Design a screw that clamps a removable tray by finger torque, about 0.35 N m, and stays in that tray when undone. Datum: top of the flattened wave washer it presses on; depths in millimetres below it.

The washer is 9 across with a 4.3 hole. The tray's hole is 4.5 across from 0.5 to 3, then opens to 5.5. The M4 brass insert in the lower tray starts at 11 and is 6 long; engage at least one diameter. A 3 x 1 O-ring may be rolled over the thread from below. Microplates stand 12.3 from the axis on both sides, with their tops 12.35 above the datum, and the head should not rise past them. The assembly is shaken at 42 Hz and wiped with 70% ethanol. Yearly quantity: 6,000.

The screw has to come free of its insert and still hang in the tray. I put the M4 thread only on the last 5.5 mm of a 15.9 mm shank, so 4.9 mm engages, 1.2 diameters. Behind it is a 3 mm waist for the O-ring. The ring is 5 mm across and cannot pass the 4.5 mm hole, and it can rise 6.4 mm before it meets it, more than the thread needs to clear.

A 4 mm collar, 1.5 mm long, centres the washer, and a 10 mm neck covers it. The neck lifts the head 7.5 mm, and the head's top ends at 12 mm, just below the plates. At 16 mm across, the head leaves over 4 mm to the plate on each side, and fingers reach it along the gap. 0.35 N m takes 22 N of grip from each of two fingers. On a smooth rim, at a friction of 0.3, wet or gloved, that means a pinch of 73 N, more than many hands give. So the rim has a fine straight knurl, 84 grooves 0.15 mm deep, cut on the same lathe. The grooves' flanks stand at 45°, where the same friction holds (1 + 0.3) / (1 - 0.3) = 1.9 times the force that presses on them. If only a quarter of the pinch bears on flanks, the rim holds 0.7 of the pinch, and 32 N is enough.

All but the knurl is round on one axis, so it is turned from 303 bar, which cuts well, and then blackened.

CAD program (build123d, mm):

```python
"""Thumb screw."""

from build123d import *

FIT = 0.05
ON_FLOOR = (Align.CENTER, Align.CENTER, Align.MIN)
TIER = 21.7
LEDGE_H = 7.5
HEAD_D = 16
HEAD_H = 4.5
HEAD_CHAMFER = 0.8
NECK_D = 10
NECK_H = 7.5
SCREW_D = 4
SCREW_PITCH = 0.7
SCREW_TURNS = 7
WAIST_D, COLLAR_L, THREAD_L, THREAD_CHAMFER = 3, 1.5, 5.5, 0.5  # the collar centres the wave washer
KNURL_DEPTH, KNURLS = 0.15, 84  # grooves of the fine straight knurl on the head's rim
WAVE_T = 0.5
SPACER_DROP = 3
SCREW_Z = TIER + LEDGE_H + WAVE_T
INSERT_Z = TIER - SPACER_DROP
SCREW_L = SCREW_Z - INSERT_Z + SCREW_TURNS * SCREW_PITCH

with BuildPart() as part:
    with Locations((0, 0, NECK_H)):
        Cylinder(HEAD_D / 2, HEAD_H, align=ON_FLOOR)
    chamfer(part.edges().filter_by(GeomType.CIRCLE), HEAD_CHAMFER)
    Cylinder(NECK_D / 2, NECK_H, align=ON_FLOOR)
    with Locations((0, 0, -SCREW_L)):
        Cylinder(SCREW_D / 2, THREAD_L, align=ON_FLOOR)
        chamfer(part.edges(Select.LAST).filter_by(GeomType.CIRCLE), THREAD_CHAMFER)
    with Locations((0, 0, -COLLAR_L)):
        Cylinder(SCREW_D / 2, COLLAR_L, align=ON_FLOOR)
    chamfer(part.edges().filter_by_position(Axis.Z, -COLLAR_L - FIT, FIT - COLLAR_L), THREAD_CHAMFER)
    Cylinder(WAIST_D / 2, SCREW_L - THREAD_L, align=(Align.CENTER, Align.CENTER, Align.MAX))
    # knurl: V grooves with flanks at 45 degrees, which run out in the head's chamfers
    with BuildSketch(Plane.XY.offset(NECK_H)):
        with PolarLocations(HEAD_D / 2, KNURLS):
            RegularPolygon(KNURL_DEPTH, 4)
    extrude(amount=HEAD_H, mode=Mode.SUBTRACT)

result = part.part
```
